- Electronics sit behind an aluminium back plate on a wearable pack; the wearer's back is in front. Sweat must not get through the plate.
- Heights are above the hip axis, widths centred. Windows: 207 to 231 (116 wide), 239 to 295 (106), 302 to 398 (106), 416 to 452 (120).
- Pressed-in standoffs end flush in the plate, as far out as 63 mm from the middle and up to 461 high.
- Four M3 button heads stand out at heights 296 and 400, 60 mm to each side. They must stay reachable.
- Two upright spars leave 136 mm between them.
- A foam pad is stuck on top.
- Four a year.

One sheet over everything has fewer edges to leak than four patches, and the space between the spars allows it. I cut self-adhesive PET film, 0.25 mm thick, to 264 x 134 mm. That leaves 1 mm to each spar, so the film never creeps under one and tilts it.

It reaches from 199 to 463 mm. Every window then has at least 6 mm of glued border, and the standoffs, whose holes would also leak, are covered too. The corners are rounded to 10 mm, because square ones peel first.

The four screw heads get 8 mm holes. The film lies flat round them, and the screws come out without tearing it. But it doesn't seal them: each M3 screw stands in a 3.4 mm hole in the plate, shut only by its head, and sweat can creep under a dry one. So each screw goes in with a ring of neutral-cure silicone sealant under its head, put on afresh whenever the screw has been out. The foam pad sticks to the film's smooth face.

The part in CadQuery (millimetres):

```python
"""Sweat barrier. Self-adhesive film on the plate's front, which seals its windows."""

import cadquery as cq

PACK_EDGE = 10
BATTERY_X = 348
TRAY_SCREWS = (52, 60)
BARRIER, BARRIER_X, BARRIER_T, BARRIER_HOLE_D = (264, 134), 331, 0.25, 8   # film over the windows and the standoffs

barrier = (
    cq.Workplane("XY", origin=(BARRIER_X, 0, 0))
    .box(*BARRIER, BARRIER_T, centered=(True, True, False))
    .edges("|Z")
    .fillet(PACK_EDGE)
)

# The film is open round these screws; neutral-cure silicone under their heads seals the plate there
tray_holes = (
    cq.Workplane("XY", origin=(BATTERY_X, 0, 0))
    .rarray(2 * TRAY_SCREWS[0], 2 * TRAY_SCREWS[1], 2, 2)
    .circle(BARRIER_HOLE_D / 2)
    .extrude(BARRIER_T)
)

result = barrier.cut(tray_holes)
```
